- This part ties a monitor's column to its swivel. Datum: the swivel axis; x right, y rearward, angles from x toward y, in mm.
- Centre: a stud with an 8 mm square neck comes up from below and must turn with the part.
- Below: a bearing ring, 176 to 192 across, with three 4 mm pegs 2.5 high on radius 92 at 30, 150 and 270 degrees.
- Above: the column's foot, 73 wide, with two 6 mm pegs at (±24, 62). An M6 thumb screw from below at (0, 62) holds it. The screw has a 4.6 mm waist 8 long under its head, and must stay with the part when the column is off.
- Swivel stop: M5 x 6 screw from below at (0, -76).
- Cover: four 2.9 mm screws from below on radius 55 at 0, 180, 235 and 305 degrees; its ribs stand on radius 87 to 99, its wall begins at 120.
- Load: 12 N m, tipping the column forward.
- 100,000 yearly, indoors.

The column's 12 N m decides the sheet. If only the strip under the foot carries it, 73 mm less three holes leaves 54 mm. At 3 mm thick that is 54 x 9 / 6 = 81 mm3, so the stress is 148 N/mm2. S355 steel takes that with a factor of 2.4.

A disc 204 mm across supports the cover's ribs, which reach radius 99, and stays clear of its wall. It is blanked flat and zinc plated.

An 8.3 mm square hole keys the stud. The foot's pegs get 6.3 mm holes and the ring's 4.4 mm.

The thumb screw's hole is tapped M6. The screw is driven through until its waist lies in the plate, where it turns freely but can't drop out.

The stop screw takes side knocks, so a collar 1.2 mm high is drawn up round its M5 hole and gives it 4.2 mm of thread.

The model, in CadQuery:

```python
"""Base plate."""

from math import cos, radians, sin
import cadquery as cq

TAP_COLLAR = 1.2
RING_D = 192
RING_W = 8
PLATE_D = 204
PLATE_T = 3
BASE_SCREW_R = 55
BASE_SCREW_ANGLES = (0, 180, 235, 305)
SWIVEL_STOP_R = 76
COLUMN_Y = 39
BOLT_V, PEG_X, PEG_D = 23, 24, 6
SHAFT_HOLE = 8.3


def polar(r, angle):
    return r * cos(radians(angle)), r * sin(radians(angle))


BASE_SCREWS = [polar(BASE_SCREW_R, a) for a in BASE_SCREW_ANGLES]
RING_PEGS = [polar((RING_D - RING_W) / 2, a) for a in (30, 150, 270)]
FOOT_PEGS = [(s * PEG_X, BOLT_V) for s in (-1, 1)]
BASE_PLATE_HOLES = [(3.4, BASE_SCREWS), (4.4, RING_PEGS), (PEG_D + 0.3, [(x, COLUMN_Y + v) for x, v in FOOT_PEGS])]
SWIVEL_STOP_TAP, BOLT_TAP = (5, [(0, -SWIVEL_STOP_R)]), (6, [(0, COLUMN_Y + BOLT_V)])  # the second thread keeps the column bolt captive


def tap_collar(d, t):
    """Drawn out of the sheet, it makes a tapped hole longer by TAP_COLLAR."""
    return make_washer(d, d + t, TAP_COLLAR).translate((0, 0, t))


def make_washer(bore, outside, t):
    return cq.Workplane("XY").circle(outside / 2).circle(bore / 2).extrude(t)


plate = (
    cq.Workplane("XY")
    .circle(PLATE_D / 2)
    .rect(SHAFT_HOLE, SHAFT_HOLE)
    .extrude(PLATE_T)
)
for d, places in BASE_PLATE_HOLES + [SWIVEL_STOP_TAP, BOLT_TAP]:
    plate = plate.cut(cq.Workplane("XY").pushPoints(places).circle(d / 2).extrude(PLATE_T))
for x, y in SWIVEL_STOP_TAP[1]:
    plate = plate.union(tap_collar(SWIVEL_STOP_TAP[0], PLATE_T).translate((x, y, 0)))

result = plate
```
